- Closes a small centrifugal pump for pesticide and leads the liquid in along its axis.
- Datum: the housing's flat end face, on the pump's axis.
- The housing's mouth is a 38 mm bore, 3.2 mm deep, with a tapered lead-in. Below it the chamber is 36 mm wide.
- An O-ring, 35.5 × 1.5 mm, seals in that mouth.
- The impeller's blades end 5.3 mm below the face and must run close to the cover without touching.
- Four M3 screws on a 35 mm square.
- The inlet takes a hose fitting with an M12 × 1.5 stud, 8 mm long.
- 1 bar inside, 5 L/min.
- Dealers open it for cleaning.
- Production: 4,000 a year.

The cover has three jobs at one face: seal, set the impeller's gap and hold the inlet. A spigot does the first two. It is 35.5 mm wide at the O-ring, which it squeezes about 17% against the 38 mm bore. It reaches 4.5 mm down, so 0.8 mm is left over the blades. Its end has a rounded 20° lead-in, so the ring isn't cut when a dealer refits the cover.

PP with glass fibre stands the chemicals. A solid spigot would sink as it cools, so it is hollowed from outside to leave a 2.5 mm floor.

The inlet boss is 18 mm wide and rises 14 mm above the face, enough for the full M12 thread, which is cut after moulding. At 1 bar the liquid pushes with 0.1 MPa × 1,134 mm² = 113 N, or 28 N a screw, so four lugs on a 3 mm flange are ample.

CAD program (build123d, mm):

```python
"""Pump cover."""

from collections import namedtuple
from math import radians, sqrt, tan
from build123d import *

DRAFT = 1
PUMP_SCREW = 17.5
PUMP_BORE = 36
PUMP_D = 44
PUMP_H = 24
PUMP_IN = 38
FITTING_STUD = 8
FINE_PITCH = {10: 1, 12: 1.5, 20: 1.5}
Drilled = namedtuple("Drilled", "at along d depth tap tap_depth ream pitch", defaults=(0, 0, 0, 0))
DOWN = (0, 0, -1)


def lean(depth, angle=DRAFT):
    return abs(depth) * tan(radians(angle))


def four(x, y):
    return [(x, y), (-x, y), (-x, -y), (x, -y)]


def rectangle(w, h, x=0, y=0):
    return [(x + u, y + v) for u, v in four(w / 2, h / 2)]


def prism(outline, start, end, draft=0, r=0, on=Plane.XY, inset=0, end_r=0):
    """The outline, its corners rounded by r, from start to end along the plane's normal; it narrows by the draft, and end_r rounds its end."""
    clockwise = sum((b[0] - a[0]) * (b[1] + a[1]) for a, b in zip(outline, [*outline[1:], outline[0]])) > 0
    with BuildPart() as part:
        with BuildSketch() as sketch:
            Polygon(*(outline[::-1] if clockwise else outline), align=None)
            if inset:
                offset(amount=-inset, kind=Kind.INTERSECTION)
            if r:
                fillet(sketch.vertices(), r)
        extrude(amount=abs(end - start), taper=draft)
        if end_r:
            fillet(part.faces().sort_by(Axis.Z)[-1].edges(), end_r)
        if end < start:
            mirror(about=Plane.XY, mode=Mode.REPLACE)
    return part.part.transform_shape(on.offset(start).reverse_transform)


def turning(profile, on=Plane.XY):
    """The profile of (radius, height), revolved about the plane's normal."""
    with BuildPart() as part:
        with BuildSketch(Plane.XZ):
            Polygon(*profile, align=None)
        revolve(axis=Axis.Z)
    return part.part.transform_shape(on.reverse_transform)


def cone(d, start, end, draft=0, at=(0, 0), on=Plane.XY):
    r = d / 2 - lean(end - start, draft)
    return turning([(0, start), (d / 2, start), (r, end), (0, end)], Plane(on.from_local_coords(at), on.x_dir, on.z_dir))


def boss(d, start, end, draft=0, at=((0, 0),), on=Plane.XY):
    add([cone(d, start, end, draft, spot, on) for spot in at])


def bore(d, start, end, draft=0, at=((0, 0),), on=Plane.XY):
    add([cone(d, start, end, draft, spot, on) for spot in at], mode=Mode.SUBTRACT)


def drill(holes):
    """Drilled holes, with the drill's point and their thread or reamed size."""
    for hole in holes:
        r, wide = (hole.ream or hole.d) / 2, hole.tap / 2
        mouth = [(wide, -1), (wide, hole.tap_depth), (r, hole.tap_depth)] if 0 < hole.tap_depth < hole.depth else [(wide or r, -1)]
        foot = wide if hole.tap_depth >= hole.depth else r
        add(turning([(0, -1), *mouth, (foot, hole.depth), (0, hole.depth + 0.3 * hole.d)], Plane(hole.at, z_dir=hole.along)), mode=Mode.SUBTRACT)


def hose_port(d, at, along):
    """The fine thread of a hose fitting or valve."""
    return Drilled(at, along, d - FINE_PITCH[d], FITTING_STUD + 1.5 + 2 * FINE_PITCH[d], d, FITTING_STUD + 1.5, pitch=FINE_PITCH[d])


PUMP_SCREWS = four(PUMP_SCREW, PUMP_SCREW)
O_RING = (35.5, 1.5)
RING_LEAD = 1.2
RING_LEAD_ANGLE = 20
RING_LEAD_R = 0.3


def pump_lugs(start, end):
    x = PUMP_SCREW * sqrt(2)
    lug = cone(8, start, end, DRAFT, (x, 0)) + prism(rectangle(5, 7.4, x - 2.5), start, end, DRAFT)
    return [lug.rotate(Axis.Z, turn) for turn in (45, 135, 225, 315)]


PUMP_COVER_HOLES = [hose_port(12, (0, 0, PUMP_IN - PUMP_H), DOWN)]
PUMP_SPIGOT = 4.5


def pump_cover_recess():
    return cone(PUMP_BORE - 5, 3, 2.5 - PUMP_SPIGOT, DRAFT)


def pump_cover_moulding():
    """z = 0 lies on the housing; the inlet is in the middle."""
    with BuildPart() as part:
        boss(PUMP_D, 0, 3)
        add(pump_lugs(0, 3))
        r, foot = O_RING[0] / 2 + 0.05, RING_LEAD - PUMP_SPIGOT
        add(turning([(0, 0), (r, 0), (r - lean(foot), foot), (r - lean(foot) - lean(RING_LEAD, RING_LEAD_ANGLE), -PUMP_SPIGOT), (0, -PUMP_SPIGOT)]))
        fillet(part.edges().filter_by(GeomType.CIRCLE).filter_by_position(Axis.Z, -PUMP_SPIGOT - 1, -1), RING_LEAD_R)
        add(pump_cover_recess(), mode=Mode.SUBTRACT)
        boss(18, 2 - PUMP_SPIGOT, PUMP_IN - PUMP_H, 1.5)
        bore(10, -PUMP_SPIGOT, PUMP_IN - PUMP_H, 0.6)
        bore(3.4, 0, 3, at=PUMP_SCREWS)
    return part.part


with BuildPart() as part:
    add(pump_cover_moulding())
    drill(PUMP_COVER_HOLES)

result = part.part
```
